Background: a flat 12 V motor needs a shell that closes its rear end, carries the magnetic field and holds the rear bearing. z runs from the flange face toward the gearbox; u is across, v is height.

- Armature: 25 mm across, iron from z −38 to −10.5.
- Two arc magnets on the ±u sides, z −42 to −10, outer radius 17.43, both north inward. The shell must supply the two opposite poles, on ±v, with a gap of 0.4 to 0.6 mm.
- Rear bush: 10.03 × 6 mm, z −55 to −49, a light press. Behind it a thrust pad, 7.2 mm across, resting at z −56.5 and pushed with 361 N.
- Housing: 3.5 mm screws at (−21.5, 11) and (21.5, −11); 4.9 mm dowels at (−21.5, −11) and (21.5, 11). An oval seal, 40 × 33 mm, presses on the flange.
- Height limit 39 mm.
- Damp air; 200,000 a year.

One drawn cup can be yoke, bearing seat and thrust stop at once. It is 1.52 mm DC01, soft enough to draw and a good flux path, zinc plated against damp.

The round sides, 38 mm across, hold the magnets. The flats are 29 mm apart. A plain flat would stand 0.48 mm from the armature at its middle but 1.8 mm away at 6 mm off centre. Two creases on each side therefore let the wall curve round the armature at a constant 0.48 mm. The creases fade out over 3 mm ahead of the iron, and the mouth stays a simple oval.

A pocket in the floor takes bush and pad. It is drawn to 9.8 mm and reamed to 10, because drawing alone will not hold a 0.03 mm press. Its unreamed end radius centres the pad.

The flange is 52 × 35 mm. Two 5 mm holes fit the dowels and centre the motor; the 4.2 mm screw holes have room to follow.

The part in FreeCAD (millimetres):

```python
"""Can."""

import FreeCAD as App
import Part
from FreeCAD import Vector
from math import acos, atan2, copysign, cos, sin, sqrt

SHEET, CAN_R, CAN_FLAT, CAN_L, CAN_EDGE = 1.52, 19, 14.5, 47, 2.8
SHOULDER_R, CREASE_R, CREASE_END, CREASE_RUN = 3.2, 1, -10, 3
POCKET_L, ROOT_R = 11, 1.5
POCKET_DRAWN, POCKET_BORE = 9.8, 10  # the pocket's inside as drawn, and as reamed H7 for the rear bush
POCKET_FLOOR = SHEET - CAN_L - POCKET_L
FLANGE, SCREW_HOLE = (52, 35, 8), 4.2
SCREW_U, SCREW_V = 21.5, 11
SCREWS = [(-SCREW_U, SCREW_V), (SCREW_U, -SCREW_V)]  # the second, diagonally opposite
DOWELS = [(u, -v) for u, v in SCREWS]
DOWEL_HOLE = 5
REAR_BUSH_AT = POCKET_FLOOR + 1.5


def radius_arc(start, end, radius):
    """The shorter arc from start to end, bulging to the left, or to the right if the radius is negative."""
    chord = end - start
    sagitta = abs(radius) - sqrt(radius ** 2 - (chord.Length / 2) ** 2)
    left = Vector(-chord.y, chord.x, 0).normalize()
    middle = (start + end) * 0.5 + left * copysign(sagitta, radius)
    return Part.Arc(start, middle, end).toShape()


def can_section(inset, creased, z):
    """Round sides for the magnets; between two creases each flat curves round the armature as a pole."""
    v = CAN_FLAT - SHOULDER_R
    centre = Vector(sqrt((CAN_R - SHOULDER_R) ** 2 - v ** 2), v, 0)
    a, b, c = centre.Length, CAN_FLAT + CREASE_R, SHOULDER_R + CREASE_R
    angle = atan2(centre.y, centre.x) + acos((a * a + b * b - c * c) / (2 * a * b))
    way = Vector(cos(angle), sin(angle), 0)
    r, top = SHOULDER_R - inset, CAN_FLAT - inset
    side = centre * ((CAN_R - inset) / a)
    edge = centre + ((way * b - centre).normalize() if creased else Vector(0, 1, 0)) * r
    pole = way * top
    steps = []  # x, y and radius, 0 for a straight line
    for k in (1, -1):  # one round side and one flat, then the opposite ones
        steps.append((k * side.x, k * side.y, inset - CAN_R))
        steps.append((k * edge.x, k * edge.y, -r))
        if creased:
            steps.append((k * pole.x, k * pole.y, CREASE_R + inset))
            steps.append((-k * pole.x, k * pole.y, -top))
            steps.append((-k * edge.x, k * edge.y, CREASE_R + inset))
        else:
            steps.append((-k * edge.x, k * edge.y, 0))
        steps.append((-k * side.x, k * side.y, -r))
    edges, start = [], Vector(side.x, -side.y, z)
    for x, y, radius in steps:
        end = Vector(x, y, z)
        if radius:
            edges.append(radius_arc(start, end, radius))
        else:
            edges.append(Part.LineSegment(start, end).toShape())
        start = end
    return Part.Wire(edges)


def level_face(shape, z):
    """The horizontal face at height z."""
    for face in shape.Faces:
        if isinstance(face.Surface, Part.Plane) and abs(face.CenterOfMass.z - z) < 1e-4:
            return face


def can_form(inset, flange):
    """The can's outside (inset 0) or inside (inset SHEET) as a solid, under a slab with the flange's outline."""
    floor, crease, mouth = inset - CAN_L, CREASE_END + inset / 3, inset - SHEET
    creased = can_section(inset, True, crease)
    plain = can_section(inset, False, crease + CREASE_RUN)
    run = Part.makeLoft([creased, plain], True, True)
    lower = Part.Face(creased).extrude(Vector(0, 0, floor - crease))
    upper = Part.Face(plain).extrude(Vector(0, 0, mouth - crease - CREASE_RUN))
    body = lower.fuse(run).fuse(upper).removeSplitter()
    body = body.makeFillet(CAN_EDGE - inset, level_face(body, floor).Edges)
    pocket = Part.makeCylinder(
        POCKET_DRAWN / 2 + SHEET - inset, POCKET_L, Vector(0, 0, floor - POCKET_L)
    )
    body = body.fuse(pocket).removeSplitter()
    body = body.makeFillet(CAN_EDGE - inset, level_face(body, floor - POCKET_L).Edges)
    body = body.fuse(flange.translated(Vector(0, 0, mouth))).removeSplitter()
    for z in (floor, mouth):  # the roots of the pocket and of the wall
        face = level_face(body, z)
        outer = face.OuterWire
        inner = [wire for wire in face.Wires if not wire.isSame(outer)]
        body = body.makeFillet(ROOT_R + inset, inner[0].Edges)
    return body


def flange_slab(extra=0):
    length, width = FLANGE[0] + 2 * extra, FLANGE[1] + 2 * extra
    slab = Part.makeBox(length, width, SHEET, Vector(-length / 2, -width / 2, 0))
    corners = [e for e in slab.Edges if e.BoundBox.ZLength > SHEET / 2]
    return slab.makeFillet(FLANGE[2] + extra, corners)


result = can_form(0, flange_slab()).cut(can_form(SHEET, flange_slab(1)))
result = result.cut(Part.makeCylinder(POCKET_BORE / 2, -REAR_BUSH_AT, Vector(0, 0, REAR_BUSH_AT)))
for places, diameter in ((SCREWS, SCREW_HOLE), (DOWELS, DOWEL_HOLE)):
    for u, v in places:
        result = result.cut(Part.makeCylinder(diameter / 2, 4 * SHEET, Vector(u, v, -2 * SHEET)))

Part.show(result)
```
